This is the permanent pin of a clamp pivot. It passes through two 2.5 mm steel plates 6.8 mm apart, both reamed to 6 mm, and through a hardened 6 mm bore bush between them. It must not work loose or turn in the plates under 5.93 kN across the pin. A moving lever passes 3.6 mm outside each plate, so nothing may stand out further than 3 mm. Each clamp uses two, which makes 20,000 a year, in workshops with coolant mist.

A rivet suits a joint that is never opened, and its low heads pass under the lever where a nut would not. Setting it swells the shank until it fills plates and bush, so the pin cannot fret.

Double shear at 6 mm is 5,930 / (2 × 28.3) = 105 MPa. The tail has to spread from 6 to 9 mm without splitting, which is why I choose soft, ductile 304 and leave the hardness to the bush; it also needs no plating that setting would crack. It is cold headed from drawn wire.

The grip is 11.8 mm: two plates and the gap. The made head is 10 mm across and the set tail 9 mm, both 1.6 mm high with 1 mm rounded rims, so 2 mm stays free under the lever.

The part in build123d (millimetres):

```python
"""Short rivet."""

import math
from build123d import *

THIN = 2.5  # each of the two plates
PIN_HOLE = 6
BASE_GAP = 6.8  # between the two plates
RIVET_D = PIN_HOLE
RIVET_HEAD_D = 10
RIVET_TAIL_D = 9
RIVET_HEAD_H, RIVET_HEAD_R = 1.6, 1
SHORT_GRIP = BASE_GAP + 2 * THIN


def sin(angle):
    return math.sin(math.radians(angle))


def cos(angle):
    return math.cos(math.radians(angle))


def tan(angle):
    return math.tan(math.radians(angle))


def polar(start, length, angle):
    return start[0] + length * cos(angle), start[1] + length * sin(angle)


def heading(a, b):
    return math.degrees(math.atan2(b[1] - a[1], b[0] - a[0]))


def outline(corners, plane=Plane.XZ):
    """A sketch through corners (u, v), or (u, v, radius) where they are rounded."""
    runs = []
    for before, corner, after in zip(corners[-1:] + corners[:-1], corners, corners[1:] + corners[:1]):
        radius = corner[2] if len(corner) > 2 else 0
        way = heading(before, corner)
        turn = (heading(corner, after) - way + 180) % 360 - 180
        reach = radius * tan(abs(turn) / 2)
        runs.append((polar(corner, -reach, way), polar(corner, reach, way + turn), -math.copysign(radius, turn)))
    with BuildSketch(plane) as sketch:
        with BuildLine():
            for (start, end, radius), following in zip(runs, runs[1:] + runs[:1]):
                if radius:
                    RadiusArc(start, end, radius)
                if math.dist(end, following[0]) > 1e-6:
                    Line(end, following[0])
        make_face()
    return sketch.sketch


def rivet_section(grip):
    return [(0, RIVET_HEAD_H), (RIVET_HEAD_D / 2, RIVET_HEAD_H, RIVET_HEAD_R), (RIVET_HEAD_D / 2, 0), (RIVET_D / 2, 0), (RIVET_D / 2, -grip),
            (RIVET_TAIL_D / 2, -grip), (RIVET_TAIL_D / 2, -grip - RIVET_HEAD_H, RIVET_HEAD_R), (0, -grip - RIVET_HEAD_H)]


with BuildPart() as rivet:
    revolve(outline(rivet_section(SHORT_GRIP)), Axis.Z)

result = rivet.part
```
